A drone of 10 kg stands on two of these, one along each side. Two fittings, 24 mm long with 16.1 mm bores, hold each skid 44 mm fore and aft of its middle with M3 cross bolts. Outboard of them go two soft sleeves, 162 mm long with a 15.5 mm stretch bore, and a rubber plug with a 14.3 mm stem closes each end.

The machine's centre of mass is about 470 mm up, and it must not tip forward or back on a 20 degree slope. A hard landing on one side puts 147 N on each sleeve; 400 a year, on wet and stony ground.

A slope of 20 degrees needs 470 x tan 20 = 171 mm of skid to each side of the middle. The fittings and sleeves already ask for 44 + 12 + 162 = 218 mm. I saw the tube to 492 mm, which leaves some bare tube beside the sleeves and puts tipping at about 28 degrees.

The bores set the outside at 16 mm, and a 1 mm wall lets the plug's stem grip. With 147 N at the middle of a sleeve, 121 mm from the bolt, the tube bends with 17.8 N m and sees about 110 MPa at the bolt hole. That is easy for 7075.

The two 3.4 mm holes go straight across, near the height where landing loads stress the tube least. Sawing, drilling and anodising are all it needs.

The part in FreeCAD (millimetres):

```python
"""Skid. It runs up the z axis from one end at z = 0, so its middle is at z = 246."""

import FreeCAD as App
import Part
from FreeCAD import Vector

M3_CLEAR = 3.4
TUBE_WALL = 1
STRUT_X = 44
SKID_D, SKID_L = 16, 492


def drilled(at, along, d, depth):
    return Part.makeCylinder(d / 2, depth, at, along)


SKID_HOLES = [(SKID_L / 2 + side * STRUT_X, Vector(0, 1, 0), M3_CLEAR) for side in (-1, 1)]
d = SKID_D
length = SKID_L
holes = SKID_HOLES
wall = TUBE_WALL

part = Part.makeCylinder(d / 2, length)
part = part.cut(Part.makeCylinder(d / 2 - wall, length))
for z, along, size in holes:
    part = part.cut(drilled(Vector(0, 0, z) - along * d, along, size, 2 * d))

result = part
Part.show(result)
```
